Datum: pivot axis, magazine level. Sizes in mm.

- Holds a 25 mm strip of No. 10 staples (9.4 wide, wire 0.5) and releases one at a time.
- Hangs on a 2 mm pin, inside an arm 11.2 wide.
- Base plate: posts 6.2 apart inside, 0.8 thick, 13 to 8.4 ahead. Their beaks reach to 7 ahead, undersides 2.75 below the pivot, and stop the magazine 4.5° nose up. Ears, also 6.2 apart, flank the pivot.
- Blade: 0.4 x 9.2, front sweeping at radius 46.4, ending 4.0 below the pivot. Its 10.8 shoulders then stand 2.6 above; an empty press lands 120 N there.
- Cover, 9.2 wide: sprung bumps at 13.3 ahead, 1.5 up (latch shut) and 7.2 ahead, 1.2 down (free for 10°, hold open near 60°).
- A 1.2 cross bar slides on the walls, its axis 2.7 up.
- Guide rod, 1.2: axis 1.7 down, foot 0.8 behind.
- Lift spring, 4.6 inside, underneath at 11.9 ahead.
- 200,000 a year.

A progressive die folds this channel from 0.6 mm DC01 steel, which is then tumbled and nickel plated.

The inside is 9.6 mm, 0.1 a side over the staple. The floor ends 0.65 short of the folded nose tabs: one 0.5 wire passes, while the next still has 0.35 of its leg on the floor.

The floor narrows to 6.02 between the posts and again between the ears. Both widths are cut edges, so no bend shifts them. The full-width bar between them catches under the beaks.

The walls are 2.1 high for the cross bar and rise near the pivot to a crest just over 5, where the open cover's bumps rest. A round hole takes each latch bump; a slot along 10° of arc frees the other.

The walls' front ends, 2.6 high, stop the blade. 120 N on 2 x 0.6 x 0.4 mm is 250 MPa, so a hard empty press may mark them.

The part in FreeCAD (millimetres):

```python
"""Magazine. The floor ends one staple short of the nose tabs, which leaves the exit slot."""

import FreeCAD as App
import Part
from FreeCAD import Vector
from math import cos, radians, sin, tan

PIN_HOLE = 2.1
MAG_T, MAG_R, MAG_IN, EXIT = 0.6, 0.3, 4.8, 0.65
MAG_BOTTOM, MAG_TOP, NOSE, NOSE_TOP, NOSE_GAP = -4, 2.1, -47, 3.8, 1.4
LEAD_Z, LEAD_IN = 2.9, 0.35  # the tabs' tops lean forward and lead the blade in
MAG_OUT, FLOOR, MAG_EDGE = MAG_IN + MAG_T, MAG_BOTTOM + MAG_T, MAG_BOTTOM + MAG_T + MAG_R
FLOOR_FRONT = NOSE + MAG_T + EXIT
MAG_EAR = -MAG_EDGE  # where the floor is cut away, the walls end above its bend
SLOT_FRONT, BAR_FRONT, BAR_REAR = -15.5, -7.7, -5.1  # floor slots and stop bar
TAIL_HALF, TAIL_REAR = 1.9, 2.6  # the floor runs on between the base plate's ears and seats the guide rod
SEAT_X, SEAT_D, SEAT_H = -11.9, 2.3, 0.6  # boss for the lift spring
TAB_X, TAB_W, TAB_TOP, RELIEF = -44.8, 3.2, 0.1, 0.8  # tab for the guide rod
CATCH_X, CATCH_Z, CATCH_HOLE = -13.3, 1.5, 1.5  # holds the top shut
STAY_X, STAY_Z, STAY_HOLE, STAY_EDGE = -7.2, -1.2, 1.1, 5.15  # a pip of the cover rests here, and snaps over the wall's edge to hold the top open
STAY_FREE = 10  # degrees of opening that the pip runs free in a slot, until its finger is above the base plate's post
CHEEK_TOP, CHEEK_REAR = 2.6, -45.3  # the blade's tip never leaves these cheeks in stapling
HORN = [(-15.2, MAG_TOP, 0.5), (-12, 4.9, 0.6), (-4.5, STAY_EDGE, 10), (MAG_EAR, 4.8, 3)]  # its slanted edge leads the catch in, and the stay rests on its crest
MAG_WALL = [(NOSE + MAG_T + MAG_R, CHEEK_TOP, 0), (CHEEK_REAR, CHEEK_TOP, 0.3), (CHEEK_REAR + 0.4, MAG_TOP, 0.3), *HORN, (MAG_EAR, MAG_EDGE, 3)]
PLATE_T = 0.8
PLATE_REAR = 1
WAIST_HALF = 3.9
GUIDE_PLAY = 0.09  # a side, before plating
GUIDE_HALF = WAIST_HALF - PLATE_T - GUIDE_PLAY
TAIL = [(BAR_REAR, GUIDE_HALF, 0), (PLATE_REAR + 0.4, GUIDE_HALF, 0.5), (TAIL_REAR, TAIL_HALF, 0)]  # seen from above
ARM_TOP = 6
ROD_Z = -1.7
ROD_REAR = 0.8
ROD_HOLE = 1.35
PLANES = {
    "XY": App.Rotation(),
    "XZ": App.Rotation(Vector(1, 0, 0), 90),
    "YZ": App.Rotation(Vector(1, 1, 1), 120),
}


def turned(x, z, angle):
    """The point (x, z) swung about the pivot; a positive angle lifts the nose."""
    a = radians(angle)
    return x * cos(a) + z * sin(a), z * cos(a) - x * sin(a)


STAY_SLOT = [(STAY_X, STAY_Z), turned(STAY_X, STAY_Z, STAY_FREE)]  # the centres of its ends
NOSE_LINE = [(NOSE + MAG_T / 2, MAG_BOTTOM), (NOSE + MAG_T / 2, LEAD_Z), (NOSE + MAG_T / 2 - LEAD_IN, NOSE_TOP)]
TAB_LINE = [(TAB_X + 1.5, FLOOR - MAG_T / 2), (TAB_X, FLOOR - MAG_T / 2), (TAB_X, TAB_TOP)]


def profile(corners, plane="XZ", origin=(0, 0, 0)):
    """A polygon with rounded corners. The first corner is sharp."""
    points = [Vector(x, y, 0) for x, y, _ in corners]
    edges, last = [], points[0]
    for i in range(1, len(points)):
        p, r = points[i], corners[i][2]
        if r == 0:
            edges.append(Part.LineSegment(last, p).toShape())
            last = p
            continue
        u = (points[i - 1] - p).normalize()
        v = (points[(i + 1) % len(points)] - p).normalize()
        half = u.getAngle(v) / 2
        start, end = p + u * (r / tan(half)), p + v * (r / tan(half))
        middle = p + (u + v).normalize() * (r / sin(half) - r)
        edges.append(Part.LineSegment(last, start).toShape())
        edges.append(Part.Arc(start, middle, end).toShape())
        last = end
    edges.append(Part.LineSegment(last, points[0]).toShape())
    face = Part.Face(Part.Wire(edges))
    face.Placement = App.Placement(Vector(*origin), PLANES[plane])
    return face


def bent(line, t, r, plane="XZ", origin=(0, 0, 0)):
    """The section of a strip of thickness t that is bent along a centre line, with the inside radius r."""
    points = [Vector(x, y, 0) for x, y in line]
    steps = [(b - a).normalize() for a, b in zip(points, points[1:])]
    left, right = [], []
    for p, u, v in zip(points, steps[:1] + steps, steps + steps[-1:]):
        turn = u.cross(v).z
        if abs(turn) < 1e-9:
            r_left, r_right = 0, 0
        else:
            r_left, r_right = (r, r + t) if turn > 0 else (r + t, r)
        side = Vector(-u.y - v.y, u.x + v.x, 0) * (t / 2 / (1 + u.dot(v)))
        left.append((p.x + side.x, p.y + side.y, r_left))
        right.append((p.x - side.x, p.y - side.y, r_right))
    return profile(left + right[::-1], plane, origin)


def opening(x, y, length, width):
    """A cutter for the floor, centred on (x, y), with rounded upright edges."""
    box = Part.makeBox(length, width, MAG_EDGE - MAG_BOTTOM, Vector(x - length / 2, y - width / 2, MAG_BOTTOM))
    upright = [e for e in box.Edges if abs(e.tangentAt(e.FirstParameter).z) > 0.9]
    return box.makeFillet(0.3, upright)


corner, flat = MAG_WALL[0][0], MAG_IN - MAG_R
wall_y, web_z = MAG_OUT - MAG_T / 2, MAG_BOTTOM + MAG_T / 2
channel = [(-wall_y, ARM_TOP), (-wall_y, web_z), (wall_y, web_z), (wall_y, ARM_TOP)]
part = bent(channel, MAG_T, MAG_R, "YZ", (corner, 0, 0)).extrude(Vector(MAG_EAR - corner, 0, 0))
sill = [(BAR_REAR, MAG_EDGE, 0), (BAR_REAR, MAG_BOTTOM, 0), (FLOOR_FRONT, MAG_BOTTOM, 0), (FLOOR_FRONT, MAG_EDGE, 0), (corner, MAG_EDGE, 0)]
part = part.common(profile(MAG_WALL + sill, "XZ", (0, -MAG_OUT, 0)).extrude(Vector(0, 2 * MAG_OUT, 0)))

# Slots through which the base plate's posts rise, and reliefs beside the rod's tab
for side in (1, -1):
    part = part.cut(opening((SLOT_FRONT + BAR_FRONT) / 2, side * MAG_OUT, BAR_FRONT - SLOT_FRONT, 2 * (MAG_OUT - GUIDE_HALF)))
part = part.cut(opening(FLOOR_FRONT, 0, 2 * (TAB_LINE[0][0] - FLOOR_FRONT), TAB_W + 2 * RELIEF))

tail = profile(TAIL + [(x, -y, r) for x, y, r in TAIL[::-1]], "XY", (0, 0, MAG_BOTTOM)).extrude(Vector(0, 0, MAG_T))
tail = tail.cut(Part.makeCylinder(ROD_HOLE / 2, MAG_T, Vector(ROD_REAR, 0, MAG_BOTTOM)))
part = part.fuse(tail)
part = part.fuse(bent(TAB_LINE, MAG_T, MAG_R, "XZ", (0, -TAB_W / 2, 0)).extrude(Vector(0, TAB_W, 0)))
part = part.cut(Part.makeCylinder(ROD_HOLE / 2, MAG_T, Vector(TAB_X - MAG_T / 2, 0, ROD_Z), Vector(1, 0, 0)))

# Nose tabs, folded in from the walls
for side in (1, -1):
    x, y = NOSE + MAG_T / 2, side * (MAG_IN + MAG_T / 2)
    fold = [(corner + 0.2, y), (x, y), (x, side * (flat - 0.2))]
    part = part.fuse(bent(fold, MAG_T, MAG_R, "XY", (0, 0, MAG_EDGE)).extrude(Vector(0, 0, CHEEK_TOP - MAG_EDGE)))
    tab = bent(NOSE_LINE, MAG_T, MAG_R, "XZ", (0, side * NOSE_GAP / 2, 0))
    part = part.fuse(tab.extrude(Vector(0, side * (flat - NOSE_GAP / 2), 0)))

# A round emboss below the floor, and the hollow above it
boss = Part.makeCone(SEAT_D / 2 + SEAT_H, SEAT_D / 2, SEAT_H, Vector(SEAT_X, 0, MAG_BOTTOM), Vector(0, 0, -1))
hollow = boss.translated(Vector(0, 0, MAG_T))
part = part.fuse(boss).cut(hollow)

for x, z, d in [(0, 0, PIN_HOLE), (CATCH_X, CATCH_Z, CATCH_HOLE)]:
    part = part.cut(Part.makeCylinder(d / 2, 2 * MAG_OUT, Vector(x, -MAG_OUT, z), Vector(0, 1, 0)))

a, b = [Vector(x, -MAG_OUT, z) for x, z in STAY_SLOT]
along = (b - a).normalize() * (STAY_HOLE / 2)
across = Vector(-along.z, 0, along.x)
stay = Part.Wire([
    Part.LineSegment(a + across, b + across).toShape(),
    Part.Arc(b + across, b + along, b - across).toShape(),
    Part.LineSegment(b - across, a - across).toShape(),
    Part.Arc(a - across, a - along, a + across).toShape(),
])
part = part.cut(Part.Face(stay).extrude(Vector(0, 2 * MAG_OUT, 0)))

result = part.removeSplitter()
Part.show(result)
```
